The base holds a 230 V meter on a 35 mm hat rail (lip 1 mm) and carries its terminals. Datum: rail face z=0, forward positive; rail centre y=0; middle x=0. Sizes in mm.

- Cover: 36×78, seam at z=25.5, with a 1 mm skin that can lap 3.8 forward. Side tabs at y=±14, 10 wide, 10 long, 1 thick, with eyes 4.4×3.6 from z=17.3.
- Four wire clamps, 10.2×9, at (±10.5, ±31.8): backs at z=5, outer ends z=1.5, sliding 6.25 forward, 2 N m.
- Two live bars at x=±10.5, 10×2.5, backs at z=13, 6.8 wide beyond y=±25.2, tags inward to x=±1.5; 100 N pull, 86 °C.
- Board: 31.2×49 with ears 6.6 wide to y=±30.3, underside z=24.8, 2.2 tapping screws at (0, ±27).
- Rail catch below the rail: T-section, wings 15×2.2, neck 8.4, head 11 wide above y=-26, barbs 1.15 beyond the wings at y=-38.2, stroke 2.5; 4 mm spring, 17.3 long when free, starts at y=-36.5.
- 16 mm² wires enter top and bottom, behind the bars.

Front load: 50 N down at z=55. Yearly: 200,000.

Mains voltage and bars at 86 °C call for a flame-retardant, heat-resistant plastic: polycarbonate V0, injection moulded with 0.5° draft and walls of 2 mm.

The rail recess is 35.4 wide. Two hooks, 6 wide, reach 2.2 behind the upper lip; their slots narrow from 1.4 to 1.1, so the lip enters easily and ends with little play. Openings in the floor in front of the hooks let the mould form them without slides.

Each clamp slides in a pocket with about 0.2 mm at its sides at the back, which the draft opens to 0.4 in front, so the walls take the screw's torque. A low rib at z = 5 stops it when open. The bars lie in slots of the pocket walls, and their shoulders catch behind these when a wire is pulled. Between the poles a wall rises to z = 22.8, 7.3 above the bars.

A lip 3.6 high stands inside the cover's skin and makes the surface path through the seam 5.6 mm. Catches 0.7 high take the tabs. Side cores form catches, wire entries and the T-slot.

The model, in CadQuery:

```python
"""Base."""

from math import radians, tan
import cadquery as cq

WIDTH = 36
HEIGHT = 78
FOOT = 5
SEAM = 25.5
EDGE_R = 1.6
DRAFT = 0.5
WALL, SKIN, LIP, PLAY = 2, 1, 3.6, 0.1  # stepped seam: the cover's skin laps the base's lip for 5.6 of creepage
RIB, LOW_RIB, INSIDE_R = 1.7, 1.2, 0.5  # inner walls and ribs at the root, inside corners
LATCH_Y, LATCH_W, LATCH_L = 14, 10, 10  # the cover's four snap tabs
CATCH_W = 4
CATCH_L = 3
CATCH_H = 0.7
CATCH_Z = 17.5
RECESS, LEAD_IN = 35.4, 2
HOOK_X, HOOK_W, HOOK_L, HOOK_SLOT, HOOK_MOUTH, HOOK_LEAD = 11.5, 6, 2.2, 1.1, 1.4, 0.8  # the slot opens from root to mouth
SLIDER_W = 8.4
CLAW_W = 11
WING_W = 15
WING_T = 2.2
RUN = 0.2
STROKE = 2.5
HEAD_END = -26
TRACK_ROOF = 1.3
BARB = 1.15
BARB_Y = -38.2
UNDERCUT = 20
SPRING_D = 4
SPRING_FREE = 17.3
SPRING_Y = -36.5
POLE_X, SCREW_Y = 10.5, 31.8
ENTRY_W, ENTRY_Z = 7, 6.5  # the mouth ends at the tongue, so that a test finger enters only 2.1
PAD_W, PAD_L, PAD_T, PAD_Z = 10, 9.5, 1, 15.5
SLIT_L = 8  # depth of the slit under each pad
CAGE_W = 10.2
STRIP = 1.5
OPENING = 6.5  # room for a wire of 16 mm2 with its ferrule
POCKET_Y = 26.2
BAR_Z = 13
TONGUE_W = 6.8
MAIN_Z = 24.8
EAR_W = 6.6
POST_Y, POST_T, POST_CORE, PILOT_D, PILOT_L = 27, 5.6, (5.2, 3.2), 1.85, 6
SLOPE = tan(radians(DRAFT))
LIP_TOP = SEAM + LIP
CAGE_Z = BAR_Z - OPENING - STRIP
CHANNEL = SPRING_D + 0.3
SPRING_Z = CHANNEL / 2 - WING_T
BARB_RISE = tan(radians(UNDERCUT))
SIDES = (-1, 1)
TERMINALS = [(sx * POLE_X, sy * SCREW_Y) for sy in (1, -1) for sx in SIDES]
POSTS = [(0, sy * POST_Y) for sy in SIDES]


def level(z):
    """A workplane at height z that faces up."""
    return cq.Workplane("XY", origin=(0, 0, z))


def under(z):
    """A workplane at height z that faces down; y stays, x is reversed."""
    return cq.Workplane(cq.Plane((0, 0, z), (-1, 0, 0), (0, 0, -1)))


def end_face(sy):
    """A workplane on the upper or lower face that faces into the part, with z as its y."""
    return cq.Workplane(cq.Plane((0, sy * HEIGHT / 2, 0), (sy, 0, 0), (0, -sy, 0)))


def rounded(width, height, radius):
    return cq.Sketch().rect(width, height).vertices().fillet(radius)


def base_room():
    """The base's inside, with its walls, ribs and posts."""
    floor = WALL - FOOT
    between_pockets = 2 * (POLE_X - CAGE_W / 2 - RUN - RIB)
    room = (
        under(LIP_TOP)
        .placeSketch(rounded(WIDTH - 2 * WALL, HEIGHT - 2 * WALL, WALL / 2))
        .extrude(LIP_TOP - floor, taper=DRAFT)
        .edges("<Z")
        .fillet(INSIDE_R)
    )
    # the floor steps over the rail
    room = room.cut(level(floor).rect(WIDTH, RECESS + 2 * WALL + 1).extrude(FOOT, taper=3))
    # and over the slider
    room = room.cut(
        level(floor)
        .center(0, -HEIGHT / 4)
        .rect(WING_W + 2 * WALL + 1, HEIGHT / 2)
        .extrude(TRACK_ROOF - floor, taper=3)
    )
    # roof of the spring's pocket
    room = room.cut(
        level(TRACK_ROOF)
        .center(0, SPRING_Y + SPRING_FREE / 2)
        .rect(between_pockets + RIB, SPRING_FREE + 2 * WALL)
        .extrude(CHANNEL / 2)
    )
    for sy in SIDES:  # two terminal pockets
        walls = (
            cq.Sketch()
            .push([(0, sy * POCKET_Y)])
            .rect(WIDTH, RIB)
            .push([(sx * (between_pockets + RIB) / 2, sy * (POCKET_Y + HEIGHT / 2) / 2) for sx in SIDES])
            .rect(RIB, HEIGHT / 2 - POCKET_Y)
            .clean()
        )
        room = room.cut(level(floor).placeSketch(walls).extrude(LIP_TOP - floor, taper=DRAFT))
    # seats for the main board's ears
    room = room.union(
        under(LIP_TOP)
        .pushPoints([(0, sy * POCKET_Y) for sy in SIDES])
        .rect(EAR_W + 1, 2 * RIB)
        .extrude(LIP_TOP - MAIN_Z, taper=DRAFT)
    )
    # its posts, between the pockets
    room = room.cut(
        level(floor)
        .pushPoints(POSTS)
        .rect(between_pockets + RIB, POST_T)
        .extrude(MAIN_Z - floor, taper=DRAFT)
    )
    # rests for the open cages
    room = room.cut(
        level(floor)
        .pushPoints(TERMINALS)
        .rect(CAGE_W + 2, LOW_RIB)
        .extrude(CAGE_Z - floor, taper=DRAFT)
    )
    # wall between the poles
    room = room.cut(level(floor).rect(RIB, 2 * POCKET_Y).extrude(MAIN_Z - WALL - floor, taper=DRAFT))
    room = room.union(level(MAIN_Z - PILOT_L).pushPoints(POSTS).circle(PILOT_D / 2).extrude(PILOT_L))
    # slots for the tongues
    room = room.union(
        under(LIP_TOP)
        .rarray(2 * POLE_X, 2 * POCKET_Y, 2, 2)
        .rect(TONGUE_W + 0.8, 2 * RIB)
        .extrude(LIP_TOP - BAR_Z, taper=DRAFT)
    )
    # windows that form the rail hooks
    return room.union(
        under(WALL)
        .pushPoints([(sx * HOOK_X, (RECESS - HOOK_L) / 2) for sx in SIDES])
        .rect(HOOK_W + 0.6, HOOK_L + 0.5)
        .extrude(WALL + HOOK_MOUTH + HOOK_LEAD, taper=2)
    )


def pad_slits():
    """Blind slits that core the pads out from the seam; the wall behind them is whole."""
    return (
        under(SEAM)
        .rarray(2 * POLE_X, HEIGHT - SKIN, 2, 2)
        .rect(ENTRY_W, SKIN + 2 * PLAY)
        .extrude(SLIT_L, taper=DRAFT)
    )


def wire_entries(sy):
    """The two mouths in the upper or lower face."""
    return (
        end_face(sy)
        .pushPoints([(sx * POLE_X, (ENTRY_Z + BAR_Z) / 2) for sx in SIDES])
        .rect(ENTRY_W, BAR_Z - ENTRY_Z)
        .extrude(WALL + 1, taper=1)
    )


def slider_grooves():
    """The T-slot's grooves, which widen toward the meter's lower face, and the barbs' seats."""
    length, wing, seat = (HEIGHT - RECESS) / 2 + PLAY, WING_W / 2, BARB + 2 * RUN
    grooves = (
        end_face(-1)
        .center(0, -(WING_T + PLAY) / 2)
        .rect(WING_W + 2 * (RUN + length * SLOPE), WING_T + PLAY + 2 * length * SLOPE)
        .extrude(length, taper=DRAFT)
    )
    right = [(wing, BARB_Y), (wing + seat, BARB_Y + seat * BARB_RISE), (wing + seat + PLAY, -HEIGHT / 2)]
    left = [(-x, y) for x, y in reversed(right)]
    seats = level(PLAY).polyline(right + left).close().extrude(-(WING_T + RUN + PLAY))
    return grooves.union(seats)


def rail_hooks():
    """The fixed hooks: each slot narrows to the rail's lip, behind a chamfer that finds it."""
    edge = RECESS / 2
    tip = edge - HOOK_L
    hooks = (
        under(-HOOK_SLOT)
        .pushPoints([(sx * HOOK_X, edge) for sx in SIDES])
        .rect(HOOK_W, 2 * HOOK_L)
        .extrude(FOOT - HOOK_SLOT, taper=2)
    )
    slot = (
        cq.Workplane("YZ")
        .polyline([(edge, -HOOK_SLOT), (tip, -HOOK_SLOT), (tip, -HOOK_MOUTH - HOOK_LEAD), (tip + HOOK_LEAD, -HOOK_MOUTH)])
        .close()
        .extrude(WIDTH, both=True)
    )
    return hooks.cut(slot)


edge, pad_end = RECESS / 2, PAD_Z + PAD_L
base = under(SEAM).placeSketch(rounded(WIDTH, HEIGHT, EDGE_R)).extrude(SEAM + FOOT, taper=DRAFT)
base = base.union(
    level(SEAM)
    .placeSketch(rounded(WIDTH - 2 * (SKIN + PLAY), HEIGHT - 2 * (SKIN + PLAY), EDGE_R - SKIN - PLAY))
    .extrude(LIP, taper=DRAFT)
)
# pads in front of the wire entries
base = base.union(
    under(pad_end)
    .rarray(2 * POLE_X, HEIGHT + PLAY, 2, 2)
    .placeSketch(rounded(PAD_W, 2 * PAD_T + PLAY, 2 * RUN))
    .extrude(PAD_L, taper=DRAFT)
)
# rail recess
base = base.cut(
    cq.Workplane("YZ")
    .polyline([(edge, 0), (-edge, 0), (-edge - 0.05, LEAD_IN - FOOT), (-edge - LEAD_IN, -FOOT), (edge + PLAY, -FOOT)])
    .close()
    .extrude(WIDTH, both=True)
)
base = base.cut(base_room()).cut(pad_slits())
for sy in SIDES:
    base = base.cut(wire_entries(sy))
base = base.union(rail_hooks())
# the slider's track; its head stops on a step in the lips
track = (
    cq.Sketch()
    .push([(0, -HEIGHT / 4)])
    .rect(SLIDER_W + 2 * RUN, HEIGHT / 2)
    .push([(0, HEAD_END - STROKE - FOOT * SLOPE + edge / 2)])
    .rect(CLAW_W + 2 * RUN, edge)
    .clean()
)
base = base.cut(level(-FOOT).placeSketch(track).extrude(FOOT, taper=DRAFT))
base = base.cut(slider_grooves())
# the spring's pocket
base = base.cut(
    cq.Workplane("XY", origin=(0, SPRING_Y, SPRING_Z))
    .box(CHANNEL, SPRING_FREE + RUN, CHANNEL, centered=(True, False, True))
)
# the posts are cored out from behind
base = base.cut(
    level(-FOOT)
    .pushPoints(POSTS)
    .placeSketch(rounded(*POST_CORE, 1))
    .extrude(FOOT + MAIN_Z - PILOT_L - WALL, taper=DRAFT)
)
bed = WIDTH / 2 - SKIN - PLAY
for sx in SIDES:  # beds and catches for the cover's tabs
    base = base.cut(
        level(SEAM - LATCH_L - RUN)
        .pushPoints([(sx * (bed + 1), sy * LATCH_Y) for sy in SIDES])
        .rect(2, LATCH_W + 2 * RUN)
        .extrude(LATCH_L + RUN)
    )
    for sy in SIDES:
        base = base.union(
            cq.Workplane("XZ", origin=(0, sy * LATCH_Y, 0))
            .polyline([(sx * (bed + x), CATCH_Z + z) for x, z in [(0, 0), (CATCH_H, 0), (CATCH_H, 0.8), (0, CATCH_L)]])
            .close()
            .extrude(CATCH_W / 2, both=True)
        )

result = base
```
